Each chain sheave of a lifting mast hangs on a pin between two of these lugs. Measure from the pin's axis, with x rearward and z up.

- The pin is 24.98 mm in diameter.
- The inner faces of a pair are 34 mm apart.
- Above: the flat underside of a steel crosshead at z 210, available from x -22 to 65.
- In front: the rear face of a steel beam at x -22, from z 75 to 210.
- The pair's middle is 68 mm from the mast's centre. A moving plate passes 105 mm from that centre, and the pin's nut and thread end need 8.5 mm outside the outer lug.
- The sheave pulls down with 14.6 kN, shared by the pair, at every lift.
- The pins must lie square to the chain after welding.
- 1,200 a year.

Sideways room sets the thickness. The outer lug starts 85 mm from the mast's centre. At 8 mm thick it ends at 93, the thread at 101.5, and the moving plate passes 3.5 mm further out.

Each lug carries 7.3 kN. The pin bears on 25 × 8 mm, which is 37 MPa. The 15.5 mm of metal below the finished bore shears at about 29 MPa. Laser-cut S355 takes both easily.

The lower end is rounded to about 28 mm round the pin. Toward the top the lug widens to 70 mm, from x -22 to 48, so its weld under the crosshead lies on both sides of the pull. The front edge also meets the beam and is welded there, which stops the lug from swinging.

The 25 mm bore is reamed in line after welding, because weld shrinkage would tilt a finished hole. A bore laser-cut at 25 mm would leave nothing to ream, so it is cut at 23 mm, which leaves 1 mm all round, then bored and reamed once the lugs are welded to crosshead and beam. This comes before the mast's side rails are welded on, whose webs, 312 mm apart, would shut the tool out. Try the pins again after that last welding.

The model, in CadQuery:

```python
"""Sheave lug, drawn flat: the pin's axis is z through the origin, x points rearward and y up."""

import cadquery as cq

RAIL_X = 495
RAIL_D = 100
RAIL_FRONT = RAIL_X - RAIL_D / 2
INNER_TOP = 1925
CHAIN_R = 55
SHEAVE_Z = 1715
BEARING_3305 = (25, 62, 25.4)
LUG_T = 8
BORE_STOCK = 2  # on the diameter, bored and reamed out in line after welding
RAM_X = 412
SHEAVE_X = RAM_X + CHAIN_R

rise, front, r = INNER_TOP - SHEAVE_Z, RAIL_FRONT - SHEAVE_X, 28
lug = (
    cq.Workplane("XY")
    .polyline([(-r, -r), (r, -r), (48, rise), (front, rise), (front, 45), (-r, 20)])
    .close()
    .extrude(LUG_T)
    .edges("|Z")
    .edges("<Y")
    .fillet(r - 1)
    .faces(">Z")
    .workplane(origin=(0, 0, 0))
    .hole(BEARING_3305[0] - BORE_STOCK)
)

result = lug
```
